Fanfold paper 241 mm wide is drawn up from a stack into a printer, and slides over three parallel cross members on the way. Each spans two upright arms of 2 mm sheet whose inner faces are 286 mm apart, with a 3.4 mm hole in each arm on the member's axis. It also has to keep the arms at their distance. The printer pulls with about 11.5 N, so a full turn-back of the web loads one member with 23 N, spread over the paper's width. The surface must not mark or catch the paper, and is touched by hands whenever forms are loaded. A year's build takes 900.

Paper slides on this part and hands touch it, so it is bare 303 stainless bar, which needs no coating that could wear through. The 6 mm bar is used at its drawn size; the lathe only faces it to 286 mm and drills and taps the ends.

Each end has an M3 thread 6 mm deep. A screw through the arm's 3.4 mm hole clamps the arm against the faced end, so the rod sets the distance between the arms.

Under 23 N over the middle 241 mm, the bending moment is 23 × (286/4 − 241/8) = 950 N·mm. That gives 950 / 21.2 = 45 MPa, and the rod sags about 0.7 mm, which the web doesn't notice. There are no grooves or collars: the paper's place across the machine is set by the printer.

The part in CadQuery (millimetres):

```python
"""Guide rod."""

import cadquery as cq

FRAME_T = 2
M3 = 3
ARM_HALF = 145
ROD_D = 6

GUIDE_ROD_L, ROD_THREAD, ROD_DRILLED = 2 * (ARM_HALF - FRAME_T), 6, 9


def tapped_hole(d, pitch, thread, drilled):
    """Blind thread with the tap drill's run-on and point."""
    r = (d - pitch) / 2
    return (
        cq.Workplane("XZ")
        .polyline([(0, 1), (d / 2, 1), (d / 2, -thread), (r, -thread), (r, -drilled), (0, -drilled - 0.6 * r)])
        .close()
        .revolve(360, (0, 0), (0, 1))
    )


hole = tapped_hole(M3, 0.5, ROD_THREAD, ROD_DRILLED).translate((0, 0, GUIDE_ROD_L / 2))

bar = (
    cq.Workplane("XY")
    .circle(ROD_D / 2)
    .extrude(GUIDE_ROD_L / 2, both=True)
    .cut(hole)
    .cut(hole.mirror("XY"))
)

result = bar
```
